- The outer shell of an indoor teaching robot: it hides the electronics, gives the robot its look, and carries 3 kg on its back, 60 to 160 mm behind the axle.
- Datum: main deck surface over the middle of the axle; y rearward.
- The main deck is 330 mm wide from y = -30 to 135, then tapers at 30 degrees a side to y = 234. The front deck is 18 mm lower and ends in a five-sided nose at y = -130.
- Contents: a computer stack 170 x 170 mm, from y = 28 to 199, 67 mm high; leads to 76 mm.
- A scanner at y = -88 has a 42 mm round head that begins 23 mm up. Its window, 33 to 42 mm up, needs 200 degrees of view.
- A mast cap, 34 x 14 mm, stands at y = 0, 60 mm up, with a tongue and a cable behind it. On the tongue a camera 180 mm wide tilts 20 degrees either way; its rear edge dips to 80 mm up, at y = 19.
- M4 fixing points, 11 mm above the decks: the two front corners (x = ±47), the sides at y = 84, the rear at x = ±82.
- Made 60 times a year.

At 60 a year a shell of this size can't carry an injection mould, and its double curves rule out folding. I vacuum-form it from 4 mm ABS over one raised tool. The sheet thins to about 2.7 mm, and the crowned back stiffens it under the 3 kg; that needs a test.

The skirt leans 4 degrees so that the cover leaves the tool. The nose stays flat and low, at about 29 mm above the main deck, so it passes under the scanner's window. Behind it a steep brow rises to a crown of about 95 mm, over the computer and its leads.

A router trims the rim to follow both decks and cuts the openings: 44 mm for the scanner's head, 1 mm clear all round, and a 37 x 18 mm slot for the mast cap with a notch behind it for tongue and cable.

Screw holes are drilled in a jig at 5 mm for M4, to allow for the spread of formed parts. Across each front corner a 20 mm flat lets the screw clamp squarely.

CAD program (CadQuery, mm):

```python
"""Cover. Here z counts from the floor under the axle; the main deck's surface is at z = 104."""

import math
import cadquery as cq


def sin(angle):
    return math.sin(math.radians(angle))


def cos(angle):
    return math.cos(math.radians(angle))


def tan(angle):
    return math.tan(math.radians(angle))


HALF_WIDTH, NOSE_Y, TAIL_Y = 165, -130, 234
FRONT_DECK_Z = 86
DECK_Z = 104
STEP_Y = -30
TAPER_Y = 135
MIDDLE_FACET, FACET_TURN = 94, 20
SIDE_FACET = (HALF_WIDTH - MIDDLE_FACET / 2) / (cos(FACET_TURN) + cos(2 * FACET_TURN))
CORNERS = [(MIDDLE_FACET / 2, NOSE_Y)]  # of the left half of the nose
for _turn in (FACET_TURN, 2 * FACET_TURN):
    CORNERS.append((CORNERS[-1][0] + SIDE_FACET * cos(_turn), CORNERS[-1][1] + SIDE_FACET * sin(_turn)))
SCANNER_Y = -88
CAP_Z = 164
PIVOT_Z = 181.5
COVER_WALL, COVER_SCREW_RISE, COVER_HOLE = 2.7, 11, 5  # formed from 4 mm sheet
COVER_DRAFT = 4  # the skirt leans so that it leaves the tool
COVER_SIDE_Y, COVER_REAR_X = 84, 82
COVER_LAND = 20  # flat across the nose's corner, so that the front screw clamps on its bracket
SCANNER_HOLE, MAST_OPENING = 44, (37, 18)
MAST_NOTCH = (24, 28)  # behind the mast cap
ROOF = [
    (-131.4, 66, -63.3, 66, 1, -28), (-130.7, 76, -62.6, 76, 1, -24), (-130, 86, -61.9, 86, 1, -20),
    (-129.3, 96, -61.2, 96, 1, -16), (-128.6, 106, -60.5, 106, 1, -12), (-127.9, 116, -59, 114, 0.8, -8),
    (-125, 126, -55, 120, 0.3, -4), (-116, 132, -49, 124, 0, 0), (-100, 133, -40, 127, 0, 4),
    (-80, 133, -29, 130, 0, 8), (-59, 132, -19, 133, 0, 12), (-44, 133, -10, 137, 0, 16),
    (-36, 143, -3, 144, 0, 21), (-29, 155, 4, 151, 0, 27), (-18, 166, 14, 160, 0, 34),
    (-1, 175, 28, 170, 0, 43), (26, 184, 47, 182, 0, 55), (58, 192, 68, 191, 0, 72),
    (88, 197, 90, 195, 0, 92), (112, 199, 112, 197, 0, 112), (128, 199, 127, 197, 0, 127),
    (142, 198, 140, 195, 0, 140), (160, 195, 154, 190, 0, 153), (185, 187, 173, 175, 0, 166),
    (208, 175, 193, 158, 0, 176), (223, 159, 210, 143, 0, 183), (230, 142, 224, 132, 0, 188),
    (232.5, 126, 232.5, 126, 0, 192), (233.3, 114, 233.3, 114, 0, 195), (234, 104, 234, 104, 0, 198),
    (234.7, 94, 234.7, 94, 0, 201), (235.4, 84, 235.4, 84, 0, 204), (236.1, 74, 236.1, 74, 0, 207),
    (236.8, 64, 236.8, 64, 0, 210)]
FLANK = [
    (44, 167.9, 0, 30), (56, 167.1, 0, 30), (68, 166.3, 0, 30), (80, 165.4, 0, 30), (92, 164.6, 0, 30),
    (104, 163.7, 0, 30), (116, 162.9, 0, 30), (128, 162.1, 3, 32), (140, 159.5, 9, 33), (152, 154.5, 13, 34),
    (164, 149, 17, 34), (176, 143, 20, 35), (188, 135, 22, 35), (200, 119, 22, 35), (212, 95, 22, 35), (224, 65, 22, 35)]
FLANK_BEND_Y, RIB_FOOT_Z = 50, 60
COVER_PATCHES = [
    *(cq.Face.makePlane(1000, 1000, (x, 0, 0), (1, 0, 0)) for x in (-128, -62, 62, 128)),
    *(cq.Face.makePlane(1000, 1000, (0, y, 0), (0, 1, 0)) for y in (-45, 61, 157))]  # part the skin into faces
_inside = COVER_WALL + 0.1
COVER_BRACKETS = [
    *(cq.Location((side * MIDDLE_FACET / 2, NOSE_Y, FRONT_DECK_Z), (0, 0, 1), 180 + side * FACET_TURN / 2)
      * cq.Location((0, -_inside - 0.05 - COVER_LAND / 2 * tan(FACET_TURN / 2), 0)) for side in (1, -1)),
    *(cq.Location((side * FLANK[5][1], COVER_SIDE_Y, DECK_Z), (0, 0, 1), -side * 90)
      * cq.Location((0, -_inside, 0)) for side in (1, -1)),
    *(cq.Location((side * COVER_REAR_X, TAIL_Y - _inside, DECK_Z)) for side in (1, -1))]
COVER_BRACKET_FACE = cq.Location((0, 0, 0), (1, 0, 0), COVER_DRAFT - 90) * cq.Location((0, -COVER_SCREW_RISE, 0))
COVER_SCREWS = [bracket * COVER_BRACKET_FACE * cq.Location((0, 0, _inside + 0.04)) for bracket in COVER_BRACKETS]


def faired(rows, t):
    """The values at t of the smooth curve that the rows guide; t counts rows from the second."""
    k = min(int(t), len(rows) - 4)
    u = t - k
    weights = ((1 - u) ** 3, 3 * u**3 - 6 * u * u + 4, -3 * u**3 + 3 * u * u + 3 * u + 1, u**3)
    return [sum(w * v for w, v in zip(weights, column)) / 6 for column in zip(*rows[k:k + 4])]


def ramp(run, blend):
    """Nothing before 0 and run after it, with the corner rounded over blend."""
    return max(run, 0) if abs(run) >= blend else (run + blend) ** 2 / (4 * blend)


def on_flank(point):
    """The point of the left flank beside this one."""
    _, half, nose, tail = faired(FLANK, (point.z - FLANK[1][0]) / (FLANK[1][0] - FLANK[0][0]))
    x = half - tan(nose) * ramp(FLANK_BEND_Y - point.y, 60) - tan(tail) * ramp(point.y - TAPER_Y, 7)
    return cq.Vector(x, point.y, point.z)


def cover_rib(t):
    """A section from rim to rim: up the flank, round the shoulder's crease and over the roof."""
    y0, z0, y1, z1, share, foot_y = faired(ROOF, t)

    def on_roof(x):
        land = (max(x - CORNERS[0][0] + COVER_LAND / 2, 0) + max(x - CORNERS[0][0] - COVER_LAND / 2, 0)) / 2
        facets = tan(FACET_TURN) * land + (tan(2 * FACET_TURN) - tan(FACET_TURN)) * max(x - CORNERS[1][0], 0)
        bow = (x / HALF_WIDTH) ** 2
        y = y0 + (y1 - y0) * (share * facets / (CORNERS[2][1] - NOSE_Y) + (1 - share) * bow)
        return cq.Vector(x, y, z0 + (z1 - z0) * bow)

    shoulder = on_roof(HALF_WIDTH)
    for _ in range(12):
        shoulder = on_roof(on_flank(shoulder).x)
    roof = [on_roof(shoulder.x * k / 28) for k in range(29)]
    drop = cq.Vector(shoulder.x, foot_y, RIB_FOOT_Z) - shoulder
    lead = min(0.12 * (roof[-1] - roof[-2]).Length / (on_flank(shoulder + drop * 0.01) - shoulder).Length, 1.4)  # steps as long as the roof's
    half = roof + [on_flank(shoulder + drop * (lead * k / 12 + (1 - lead) * (k / 12) ** 2)) for k in range(1, 13)]
    rib = [cq.Vector(-p.x, p.y, p.z) for p in half[:0:-1]] + half
    return [*rib[:7], *((a + b * 2 + c) * 0.25 for a, b, c in zip(rib[6:], rib[7:-7], rib[8:])), *rib[-7:]]  # rounds the creases


def cover_body(wall, base_z):
    """The solid under the skin, a wall's thickness inside it, down to base_z."""
    ribs = [cover_rib(k / 2) for k in range(2 * (len(ROOF) - 3) + 1)]

    def tangent(line, k):
        return sum(((b - a).normalized() for a, b in zip(line[max(k - 1, 0):k + 1], line[max(k, 1):k + 2])), cq.Vector())

    runs = list(zip(*ribs))
    net = [[p - tangent(rib, k).cross(tangent(runs[k], i)).normalized() * wall for k, p in enumerate(rib)] for i, rib in enumerate(ribs)]
    skin = cq.Face.makeSplineApprox(net, tol=0.02, minDeg=3, maxDeg=3)
    base = cq.Face.makePlane(1000, 1000, (0, 0, base_z), (0, 0, 1))
    skin = max(skin.split(base).Faces(), key=lambda face: face.Area())
    for plane in COVER_PATCHES:
        skin = skin.split(plane)
    rim = cq.Wire.assembleEdges([edge for edge in skin.Edges() if abs(edge.positionAt(0.5).z - base_z) < 0.01])
    return cq.Solid.makeSolid(cq.Shell.makeShell([*skin.Faces(), cq.Face.makeFromWires(rim)]))


def mast_opening():
    """Round the mast cap, with a notch behind it for the tongue and the camera's lead."""
    notch = (
        cq.Workplane(origin=(0, 0, CAP_Z - 10))
        .box(*MAST_NOTCH, 40, centered=(True, False, False))
        .edges("|Z")
        .fillet(4)
    )
    return cq.Workplane(origin=(0, 0, CAP_Z - 10)).slot2D(*MAST_OPENING).extrude(40).union(notch)


def make_cover():
    """Its rim follows the two decks."""
    trim = (
        cq.Workplane(origin=(0, STEP_Y - 0.5, 0))
        .box(400, 250 - (STEP_Y - 0.5), DECK_Z, centered=(True, False, False))
        .union(cq.Workplane(origin=(0, SCANNER_Y, DECK_Z)).circle(SCANNER_HOLE / 2).extrude(PIVOT_Z - DECK_Z))
        .union(mast_opening())
    )
    for screw in COVER_SCREWS:
        trim = trim.union(cq.Workplane(cq.Plane(screw)).cylinder(12, COVER_HOLE / 2))
    return (
        cq.Workplane(obj=cover_body(0, FRONT_DECK_Z))
        .cut(cq.Workplane(obj=cover_body(COVER_WALL, FRONT_DECK_Z - 1)), clean=False)
        .cut(trim, clean=False)
    )


result = make_cover()
```
